This cover protects the soldered joints where a power lead enters a servo motor, and anchors the lead. Origin on the housing's flat top, 24 mm behind the mounting face; y rearward, z up.

- A gasket, 1 mm when squeezed by a fifth, lies below. M2.5 threads at (±14, 13) are 4.4 deep.
- Terminals at y = 26.6 stand 6.6 high, across 15 mm. Their block is 20 wide and 3 high, from y = 24 to 28.
- An earth screw at (12, 21.5), with a washer 6 across, stands 3.6 high.
- Lead: 6.5 across, axis at z = 5.5, entering from the front. It carries a grommet, 11.6 x 10.8 x 3.5, and behind it a hexagon ferrule, 8 across flats and 2.5 long.
- The lead must stand 50 N of pull, and push and twist.
- The housing ends at y = 30.5; seal in front of that seam.
- A second lead crosses behind at 45°, its underside on y + z = 40.2.
- Top 40 wide, its edges rounded at 2, which leaves 36 flat; height limit z = 18.
- IP65, about 110 °C, 100,000 a year.

Ribs that hold grommet and ferrule come free in a moulding, so the cover is injection moulded in PBT-GF30 V0, with 1.8 mm walls. It is 34.5 x 32 mm and 12 high, and opens downward, so the lead with its fittings drops in before closing.

A nest 11 mm wide and 5 long squeezes the grommet from the sides and leaves it room to spread along the lead. Behind it a cage, 8.3 wide and 2.8 long, holds the ferrule: its flats stop twist, and 1.2 mm ribs at both ends stop pull and push.

The back slopes at 45° below the second lead and clears it by about 0.8 mm. The back wall is double, and its inner leaf seals in front of the seam. A groove between the leaves avoids a thick section.

Collars 1 mm long pass the gasket and set its squeeze. The screw heads sit in side pockets with floors 6 mm above the rim, so M2.5 x 10 screws reach 3 mm into the housing.

The part in build123d (millimetres):

```python
"""Outlet cover. z = 0 is its rim, 1 mm above the housing's top; x and y are as in the brief."""

from math import radians, tan
from build123d import *

NOTCH_W = 6.8
DRAFT = 1
LEAST_DRAFT = 0.5
M25_CLEAR = 2.9
SCREW_COLUMN_D = 7.8
INSIDE_R = 0.5
SPACER_D = 5
GROMMET_T = 5
OUTLET_L = 32
OUTLET_W = 34.5
OUTLET_H = 12
OUTLET_WALL = 1.8
OUTLET_EAVE, OUTLET_TOP_W, OUTLET_TOP_L, OUTLET_EDGE_R = 6, 30, 26, 0.8
OUTLET_POCKET_X, OUTLET_SCREW_X, OUTLET_SCREW_Y, OUTLET_POCKET_FLOOR = 13, 14, 13, 6
OUTLET_GASKET_GAP = 1
MOUTH_W = 8
LEAD_HEIGHT = 4.5
NEST_W = 11
CLAMP_RIB_T = 1.2
OUTLET_GROOVE_W, OUTLET_GROOVE_H = 1.1, 5
LEAD_D = 6.5
CLAMP_W = 2.5
CLAMP_AF = 8
CLAMP_PLAY = 0.3
OUTLET_SCREWS = [(side * OUTLET_SCREW_X, OUTLET_SCREW_Y) for side in (-1, 1)]


def outline(corners, plane=Plane.XY):
    """A face through corners (u, v), or (u, v, radius) where one is rounded."""
    with BuildSketch(plane) as sketch:
        with BuildLine():
            Polyline(*[c[:2] for c in corners], close=True)
        make_face()
        for u, v, radius in (c for c in corners if len(c) == 3):
            fillet(sketch.vertices().sort_by_distance((u, v, 0))[0], radius)
    return sketch.sketch


def discs(places, d, z=0):
    with BuildSketch(Plane.XY.offset(z)) as sketch:
        with Locations(*places):
            Circle(d / 2)
    return sketch.sketch


def slant(height, angle):
    return height * tan(radians(angle))


def drafted(section, height, angle):
    """A level section drawn up (or down) by height; its sides lean in by angle, or out if that is negative."""
    with BuildPart() as prisms:
        for foot in section.faces():
            with BuildPart() as prism:
                extrude(foot, height, dir=(0, 0, 1))
                sides = prism.faces().filter_by(lambda face: abs(face.normal_at().Z) < 0.5)
                draft(sides, Plane(foot.center(), z_dir=(0, 0, height)), angle)
    return prisms.part


def screw_holes(places, foot, seat):
    """Cored holes for M2.5 screws, narrowest under the head."""
    return drafted(discs(places, M25_CLEAR, seat), foot - seat, -LEAST_DRAFT)


def outlet_body(inset=0):
    """The outlet cover's outside, or with an inset its inside: upright to the eaves, then bevelled at the sides and back."""
    top, lean = OUTLET_H - inset, slant(OUTLET_EAVE, DRAFT)
    end = OUTLET_L - 2 * inset  # the back wall is double, so that it seals in front of the seam at the housing's end
    rows = [(0, OUTLET_W / 2 - inset, inset, end),
            (OUTLET_EAVE - inset / 3, OUTLET_W / 2 - inset - lean, inset + lean, end - lean),
            (top, OUTLET_TOP_W / 2 - 0.7 * inset, inset + slant(top, DRAFT), OUTLET_TOP_L - 0.4 * inset)]
    with BuildPart() as body:
        extrude(outline([(x, z) for z, x, _, _ in rows] + [(-x, z) for z, x, _, _ in rows[::-1]], Plane.XZ), -OUTLET_L)
        extrude(outline([(back, z) for z, _, _, back in rows] + [(front, z) for z, _, front, _ in rows[::-2]], Plane.YZ), OUTLET_W, both=True, mode=Mode.INTERSECT)
        fillet(body.edges().filter_by(lambda e: e.center().Z > 0.1), 0.5 if inset else OUTLET_EDGE_R)
    return body.part


def outlet_pockets(width, z, x=OUTLET_POCKET_X):
    with BuildSketch(Plane.XY.offset(z)) as pockets:
        for side in (-1, 1):
            SlotCenterPoint((side * OUTLET_W / 2, OUTLET_SCREW_Y), (side * x, OUTLET_SCREW_Y), width)
    return pockets.sketch


def outlet_groove():
    """Cores the double back wall out from below"""
    with BuildSketch() as groove:
        with Locations((0, OUTLET_L - OUTLET_WALL)):
            SlotOverall(OUTLET_W - 2 * OUTLET_WALL, OUTLET_GROOVE_W)
    return drafted(groove.sketch, OUTLET_GROOVE_H, DRAFT)


def arch(width, y):
    """An opening for the power lead, open downward."""
    flare = width / 2 + slant(LEAD_HEIGHT, 2 * DRAFT)
    with BuildSketch(Plane.XZ.offset(-y)) as opening:
        with BuildLine():
            Polyline((-width / 2, LEAD_HEIGHT), (-flare, 0), (flare, 0), (width / 2, LEAD_HEIGHT))
            CenterArc((0, LEAD_HEIGHT), width / 2, 0, 180)
        make_face()
    return opening.sketch


rib = OUTLET_WALL + GROMMET_T
nest, back, cage = NEST_W / 2, rib + CLAMP_RIB_T, (CLAMP_AF + CLAMP_PLAY) / 2
stop = back + CLAMP_W + CLAMP_PLAY
with BuildPart() as room:
    add(outlet_body(OUTLET_WALL))
    add(drafted(outlet_pockets(NOTCH_W + 3, OUTLET_POCKET_FLOOR - OUTLET_WALL), OUTLET_H, -DRAFT), mode=Mode.SUBTRACT)
    add(drafted(outlet_pockets(SCREW_COLUMN_D, 0, OUTLET_SCREW_X), OUTLET_POCKET_FLOOR, -DRAFT), mode=Mode.SUBTRACT)  # screw bosses
    extrude(outline([(nest, 0), (nest + CLAMP_RIB_T, 0), (nest + CLAMP_RIB_T, back, 1), (-nest - CLAMP_RIB_T, back, 1), (-nest - CLAMP_RIB_T, 0), (-nest, 0),
                     (-nest, rib, 0.5), (nest, rib, 0.5)]), OUTLET_H, taper=-LEAST_DRAFT, mode=Mode.SUBTRACT)  # the grommet's nest
    extrude(outline([(cage, rib + INSIDE_R), (cage + CLAMP_RIB_T, rib + INSIDE_R), (cage + CLAMP_RIB_T, stop + CLAMP_RIB_T, 1), (-cage - CLAMP_RIB_T, stop + CLAMP_RIB_T, 1),
                     (-cage - CLAMP_RIB_T, rib + INSIDE_R), (-cage, rib + INSIDE_R), (-cage, stop, 0.3), (cage, stop, 0.3)]),
            OUTLET_H, taper=-LEAST_DRAFT, mode=Mode.SUBTRACT)  # a cage that holds the clamp against pull, push and twist
with BuildPart() as cover:
    add(outlet_body())
    add(room.part, mode=Mode.SUBTRACT)
    add(drafted(outlet_pockets(NOTCH_W, OUTLET_POCKET_FLOOR), OUTLET_H, -DRAFT), mode=Mode.SUBTRACT)
    add(drafted(discs(OUTLET_SCREWS, SPACER_D), -OUTLET_GASKET_GAP, DRAFT))
    add(outlet_groove(), mode=Mode.SUBTRACT)
    add(screw_holes(OUTLET_SCREWS, -OUTLET_GASKET_GAP, OUTLET_POCKET_FLOOR), mode=Mode.SUBTRACT)
    extrude(arch(MOUTH_W, 0), -2 * OUTLET_WALL, mode=Mode.SUBTRACT)
    extrude(arch(LEAD_D, rib - 1), rib - stop - CLAMP_RIB_T - 2, mode=Mode.SUBTRACT)

result = cover.part
```
